Design the pinion that turns a robot's forearm. It plugs into a gearmotor's output shaft and drives a 145-tooth wheel: module 1, 20 degrees, profile shift −0.3, centres 81 mm.

Measure forward from the shaft's mouth. The socket is a 1:10 taper, 12 mm at the mouth and 15 deep, with an M4 thread in its floor. A flat 4.5 mm off the axis fills one side of its last 4 mm. The wheel's teeth lie 3 to 13 mm forward. A thin spring-loaded wheel, which takes up the play, lies from 13.1 to 17.1; before assembly its teeth stand 0.26 mm out of line. A fixed part limits the teeth to 20.5 mm forward, and the screw's head has room to 24.

The motor is pushed in blind through a 21 mm hole, also by customers' fitters. Peak torque is 6.5 Nm, in grease. 200 a year.

The centres fix the teeth: 2 × 81 − 145 = 17. A shift of +0.3 balances the wheel's and thickens the small pinion's tooth roots. The tip is 19.6 mm, which passes the 21 mm hole.

The small gear meets each tooth most often, so it is 16MnCr5, hobbed and case-hardened. The taper is ground afterwards, true to the flanks.

The teeth run from 2.5 to 19 mm forward and cover both wheels. At the nose they are pointed, by 0.5 mm a flank. That is more than the 0.26 mm offset, so they wind the sprung wheel into line as the motor goes in.

An M4 screw through a 4.5 mm bore pulls the taper in with 4.4 kN. With friction of 0.12 and 5.7 mm mean radius it holds 0.12 × 4,400 × 5.7 / 0.17 = 17.7 Nm, against 6.5. The shank ends 1 mm off the floor, so the taper seats; its flat only sets the angle.

CAD program (build123d, mm):

```python
"""Roll pinion. The shaft's mouth lies at z = 18, and forward is -z."""

from math import acos, cos, degrees, pi, radians, sin, tan
from typing import NamedTuple
from build123d import *

PLAN = Plane.XY
END = Plane.YZ
CUT = Mode.SUBTRACT


def polar(r, angle, centre=(0, 0)):
    return (centre[0] + r * cos(radians(angle)), centre[1] + r * sin(radians(angle)))


def spoke(plane, r, angle, z=0):
    """A seat over the plane, r from its z axis, whose x points outward."""
    return Plane(plane.location * Rot(0, 0, angle) * Pos(r, 0, z))


def box(u0, u1, v0, v1, r=0):
    return [(u0, v0, r), (u1, v0, r), (u1, v1, r), (u0, v1, r)]


LEAD_IN = 0.5
CLEAR = {3: 3.4, 4: 4.5, 5: 5.5, 6: 6.6, 8: 9, 10: 11, 16: 17.5}


class Frame(NamedTuple):
    square: float
    length: float
    flange: float
    pilot: float
    pcd: float
    screw: int
    shaft: float
    shaft_length: float
    outside: bool = True  # it has angled connectors, and an oil seal in its nose
    gearbox: float = 0  # length of a planetary stage behind its flange


MEDIUM = Frame(84, 150, 8, 80, 100, 6, 19, 40)
GEARED = MEDIUM._replace(shaft_length=10, gearbox=40)
EAR_BACK = -119
MODULE = 1
PINION_TEETH = 17
SHIFT = 0.3
BACKLASH = 0.05
MOTOR_PLATE_T = 8
ROOT_FACE = -139
PINION_RIM, PINION_LEAD, PINION_SHANK, PINION_TAPER, PINION_GRIP, PINION_FLAT, PINION_TANG = (-1, 15.5), (1, 1.8), 12, 1 / 10, 14, 4.5, 4
POINTING_R, POINTING_SLOPE, POINTING_ANGLE = 5.6, 0.75, 60  # where the V begins, the fall of its keel, and the cutter's angle


def outline(corners):
    """A face through corners (u, v) or (u, v, radius). It runs to the left, whichever way they are listed."""
    if sum(a[0] * b[1] - a[1] * b[0] for a, b in zip(corners, [*corners[1:], corners[0]])) < 0:
        corners = corners[::-1]
    points, runs = [Vector(c[0], c[1]) for c in corners], []
    for k, (p, corner) in enumerate(zip(points, corners)):
        r = corner[2] if len(corner) > 2 else 0
        back, ahead = (points[k - 1] - p).normalized(), (points[(k + 1) % len(points)] - p).normalized()
        half = radians(back.get_angle(ahead)) / 2
        runs.append((p + back * r / tan(half), p + (back + ahead).normalized() * r * (1 / sin(half) - 1), p + ahead * r / tan(half)) if r else (p,))
    edges = []
    for run, following in zip(runs, runs[1:] + runs[:1]):
        edges += [Edge.make_three_point_arc(*run)] if len(run) == 3 else []
        edges += [Edge.make_line(run[-1], following[0])] if (run[-1] - following[0]).length > 1e-6 else []
    return Face(Wire(edges))


def prism(plane, shape, start, end, taper=0, mode=Mode.ADD):
    """Extrudes an outline from start to end along the plane's z; with taper it narrows toward end."""
    face = outline(shape) if isinstance(shape, list) else shape.face()
    if not taper:
        return extrude(plane.offset(start) * face, amount=end - start, dir=plane.z_dir, mode=mode)
    solid = Solid.extrude_taper(face if face.normal_at().Z > 0 else -face, (0, 0, abs(end - start)), taper)
    return add(plane.offset(start) * (solid if end > start else solid.mirror(PLAN)), mode=mode)


def turned(plane, profile, mode=Mode.ADD):
    """Revolves an outline in (radius, z) about the plane's z."""
    section = Plane(plane.origin, x_dir=plane.x_dir, z_dir=-plane.y_dir) * outline(profile)
    return revolve(section, Axis(plane.origin, plane.z_dir), mode=mode)


def rod(plane, d, start, end, bore=0, taper=0, mode=Mode.ADD):
    return turned(plane, [(bore / 2, start), (d / 2, start), (d / 2 - abs(end - start) * tan(radians(taper)), end), (bore / 2, end)], mode)


def gear(teeth, shift):
    """The outline of a spur gear, with a tooth on +x."""
    pitch, angle = MODULE * teeth / 2, radians(20)
    base, root, tip = pitch * cos(angle), pitch + MODULE * (shift - 1.25), pitch + MODULE * (shift + 1)
    involute = lambda r: tan(acos(min(base / r, 1))) - acos(min(base / r, 1))
    half = lambda r: degrees((MODULE * (pi / 2 + 2 * shift * tan(angle)) - BACKLASH) / (2 * pitch) + involute(pitch) - involute(r))
    low = max(base, root)
    edges = []
    for k in range(teeth):
        middle = 360 * k / teeth
        rise, fall = ([polar(r, middle + s * half(r)) for r in (low, (low + tip) / 2, tip)] for s in (-1, 1))
        feet = [polar(root, middle - half(root)), polar(root, middle + half(root))]
        edges += [Edge.make_three_point_arc(*rise), Edge.make_line(rise[2], fall[2]), Edge.make_three_point_arc(*fall[::-1]), Edge.make_line(feet[1], polar(root, middle + 360 / teeth - half(root)))]
        edges += [Edge.make_line(feet[0], rise[0]), Edge.make_line(fall[0], feet[1])] if low > root else []
    return Face(Wire(edges))


C = LEAD_IN


def taper_r(depth):
    """The radius of the pinion's taper, so deep in the motor's shaft."""
    return (PINION_SHANK - PINION_TAPER * depth) / 2


PINION_TIP, PINION_MOUTH = MODULE * (PINION_TEETH / 2 + 1 + SHIFT), EAR_BACK + MOTOR_PLATE_T - GEARED.shaft_length - ROOT_FACE
PINION_END = PINION_MOUTH + PINION_GRIP
PINION_NOSE = [(PINION_TIP - PINION_LEAD[0], PINION_RIM[0]), (PINION_TIP, PINION_RIM[0] + PINION_LEAD[1])]
PINION_CONE = [(taper_r(z - PINION_MOUTH), z) for z in (PINION_RIM[1], PINION_END - C)]
PINION_GAPS = [spoke(PLAN, POINTING_R, 360 * (k + 0.5) / PINION_TEETH, PINION_RIM[0]) for k in range(PINION_TEETH)]
POINTING_RUN = PINION_TIP + 1 - POINTING_R


def pointing():
    """What a pointed cutter takes as it ramps out along x."""
    flare, depth = tan(radians(POINTING_ANGLE / 2)), POINTING_SLOPE * POINTING_RUN
    half = depth * flare / (1 - (POINTING_SLOPE * flare) ** 2) ** 0.5
    with BuildPart() as p:
        loft([END.offset(POINTING_RUN) * outline([(-half, 0), (half, 0), (0, depth)]), Vertex(0, 0, 0)])
    return p.part


vee = pointing()
with BuildPart() as p:
    prism(PLAN, gear(PINION_TEETH, SHIFT), *PINION_RIM)
    turned(PLAN, [*PINION_NOSE, (PINION_TIP + 1, PINION_NOSE[1][1]), (PINION_TIP + 1, PINION_RIM[0])], CUT)
    add([vee.moved(gap.location) for gap in PINION_GAPS], mode=CUT)
    turned(PLAN, [(0, PINION_RIM[1]), *PINION_CONE, (PINION_CONE[1][0] - C, PINION_END), (0, PINION_END)])
    prism(PLAN, box(PINION_FLAT - 0.1, 7, -7, 7), PINION_END - PINION_TANG, PINION_END, mode=CUT)
    rod(PLAN, CLEAR[4], PINION_RIM[0], PINION_END, mode=CUT)

result = p.part
```
